Design the tyre for the driven wheels of a floor robot that runs on tiles, wood and carpet and climbs door sills of up to 20 mm. The axle runs 35 mm above the floor. The ABS hub's rim is 56 mm across and 22 mm wide, with a ridge round its middle, 3 mm wide and 1 mm high. The wheel arch leaves a radius of 36.2 mm, and at least 12 mm to each side of the rim's middle. One wheel carries up to 18 N and drives with up to 0.6 N m. It must not mark floors or creep on its hub. Two per robot make 600,000 a year.

The axle height fixes the outside at 70 mm, which leaves 1.2 mm under the arch. The tyre is as wide as the rim, 22 mm, so at least 1 mm stays free at each side.

At 0.6 N m the tread pushes with 17 N. Smooth rubber would slide on a sill's edge, so each half of the tread has 24 blocks between grooves 1.6 mm deep. The two rows are staggered by half a pitch: one row always has a block where the other has a groove, and the wheel runs more evenly.

Grey TPE is moulded straight on to the hub. The bond carries the torque, and the hub's ridge stops the tyre from walking sideways. In each side 48 pockets, 2.2 mm square and 5 mm deep, let the shoulders of the 7 mm thick ring give a little. The mould parts between the two rows, so the grooves and pockets of each half draw straight out.

The model, in CadQuery:

```python
"""Tyre."""

import cadquery as cq

SIDES = (1, -1)  # the tyre's two halves, along the axle (z) from the rim's middle
TYRE_D = 70
TYRE_WIDTH = 22
HUB_D = 56
TREAD_BLOCKS, TREAD_DEPTH, TYRE_POCKETS = 24, 1.6, 48


def turned(profile):
    """The profile (radius, height), revolved about an upright axis."""
    solid = cq.Workplane("XZ").polyline(profile).close().revolve(360, (0, 0, 0), (0, 1, 0))
    return solid.rotate((0, 0, 0), (0, 0, 1), 83)


def hub_rim():
    """The rim's outer line, with the ridge that keys the tyre."""
    r, half = HUB_D / 2, TYRE_WIDTH / 2
    return [(r - 0.2, -half), (r, -1.5), (r + 1, -1.5), (r + 1, 1.5), (r, 1.5), (r - 0.2, half)]


def make_tyre():
    r, half = TYRE_D / 2, TYRE_WIDTH / 2
    tyre = turned([*hub_rim(), (r - 0.8, half), (r, half - 0.8), (r, 0.8 - half), (r - 0.8, -half)])
    for way in SIDES:
        groove = (
            cq.Workplane("XY")
            .polyline([(0, -1.3), (TREAD_DEPTH + 1, -1.9), (TREAD_DEPTH + 1, 1.9), (0, 1.3)])
            .close()
            .extrude(way * half)
            .val()
        )
        grooves = (
            cq.Workplane("XY")
            .polarArray(r - TREAD_DEPTH, 90 / TREAD_BLOCKS * way, 360, TREAD_BLOCKS)
            .eachpoint(lambda loc: groove.moved(loc))
        )
        pockets = (
            cq.Workplane(cq.Plane((0, 0, way * half), (1, 0, 0), (0, 0, -way)))
            .polarArray(r - 4.2, 0, 360, TYRE_POCKETS)
            .rect(2.2, 2.2)
            .extrude(5, taper=2)
        )
        tyre = tyre.cut(grooves).cut(pockets)
    return tyre


result = make_tyre()
```
